Cover on top of a buoy's tower. It carries the antennas and the lantern, about 1 kg in all, and comes off to reach the instruments below. Datum: its middle.

- Frame opening: 300 in x, 306 in y. M5 threads in the frame at x = −140, −20 and 110, y = ±162.
- It lifts straight up between tubes at x = ±160 and rims at y = ±175.
- Survey antenna, 134 across, at the middle on a 5/8 inch bolt; its cable plug, 15 across, comes up at (−25, 25).
- Antennas 48 across on 16 mm studs at (124, −124), (−110, −131) and (0, 127).
- Lantern, 110 across, at (−100, 100): M4 screws on a 100 circle at −15, 105 and 225 degrees.
- A switch at (69, 69), 275 below, is worked by hand with the cover on.
- Spray and sea water; the space below may be wet.
- 25 a year.

Water may pass, so this is a carrying plate and not a seal. A flat sheet of 316, 2 thick, laser-cut with all its holes, is enough for 1 kg on a frame that supports all four edges.

It measures 314 × 342. That leaves 3 to the tubes on each side and 4 to the rims, and laps the opening by 7 in x and 18 in y, where the six screws sit. Their uneven pitch lets it go on one way only, so each antenna returns to its place.

Antenna holes are 16.5, which suits both the 5/8 inch bolt and the 16 mm studs. The plug passes a hole of 18.

For the hand there is a 100 hole. Centred over the switch it would run under the survey antenna, so it lies further out, at (95, 95): it clears the antenna by 18 and still has the switch below it. Left square by the laser, its edges can cut a wrist when the buoy rolls, so both are rounded to 0.5 after cutting.

The part in FreeCAD (millimetres):

```python
"""Hatch. It lies on the tower's frame and carries the antennas and the lantern.

The origin is the middle of its underside. Antennas, lantern and hand hole are listed on the buoy's axes;
the program turns them by -45 degrees onto the hatch's own, which are the brief's. The screws are listed on the hatch's.
"""

import math
import FreeCAD as App
import Part
from FreeCAD import Vector

M4_HOLE = 4.5
M5_HOLE = 5.5
M16_HOLE = 16.5
SHEET_T = 2
FACES = (-45, 45, 135, 225)
HATCH, HATCH_R = (314, 342), 12  # it lifts out between the tubes
HATCH_SCREW_U, HATCH_SCREW_V = (-140, -20, 110), 162  # uneven, so that the hatch fits one way only
HAND_HOLE, HAND_HOLE_D = (0, 135), 100  # to the switch
HAND_HOLE_EDGE_R = 0.5  # on both faces, to spare the wrist
LANTERN_AT, LANTERN_PCD = (-141, 0), 100
DOME_SOCKET = (-35, 0)
PUCKS = {"Heading antenna": (175, 0), "Satellite antenna": (15, -170), "WLAN antenna": (-90, 90)}


def polar(radius, angle, about=(0, 0)):
    return about[0] + radius * math.cos(math.radians(angle)), about[1] + radius * math.sin(math.radians(angle))


def drill(at, diameter):
    return Part.makeCylinder(diameter / 2, SHEET_T + 2, Vector(at[0], at[1], -1))


HATCH_SCREWS = [(u, side * HATCH_SCREW_V) for side in (-1, 1) for u in HATCH_SCREW_U]
LANTERN_HOLES = [polar(LANTERN_PCD / 2, angle, LANTERN_AT) for angle in (30, 150, 270)]
TOP_TURN = FACES[1]  # from the buoy's axes to the hatch's

holes = [(HAND_HOLE, HAND_HOLE_D), (DOME_SOCKET, 18), *[(at, M16_HOLE) for at in ((0, 0), *PUCKS.values())],
         *[(at, M4_HOLE) for at in LANTERN_HOLES]]

hatch = Part.makeBox(*HATCH, SHEET_T, Vector(-HATCH[0] / 2, -HATCH[1] / 2, 0))
corners = [e for e in hatch.Edges if abs(e.CenterOfMass.z - SHEET_T / 2) < 1e-6]
hatch = hatch.makeFillet(HATCH_R, corners)

turn = App.Rotation(Vector(0, 0, 1), -TOP_TURN)
drills = [drill(turn.multVec(Vector(*at, 0)), diameter) for at, diameter in holes]
drills += [drill(at, M5_HOLE) for at in HATCH_SCREWS]
hatch = hatch.cut(drills)

hand_hole_edges = [e for e in hatch.Edges
                   if isinstance(e.Curve, Part.Circle) and abs(e.Curve.Radius - HAND_HOLE_D / 2) < 1e-6]
hatch = hatch.makeFillet(HAND_HOLE_EDGE_R, hand_hole_edges)

result = hatch
Part.show(result)
```
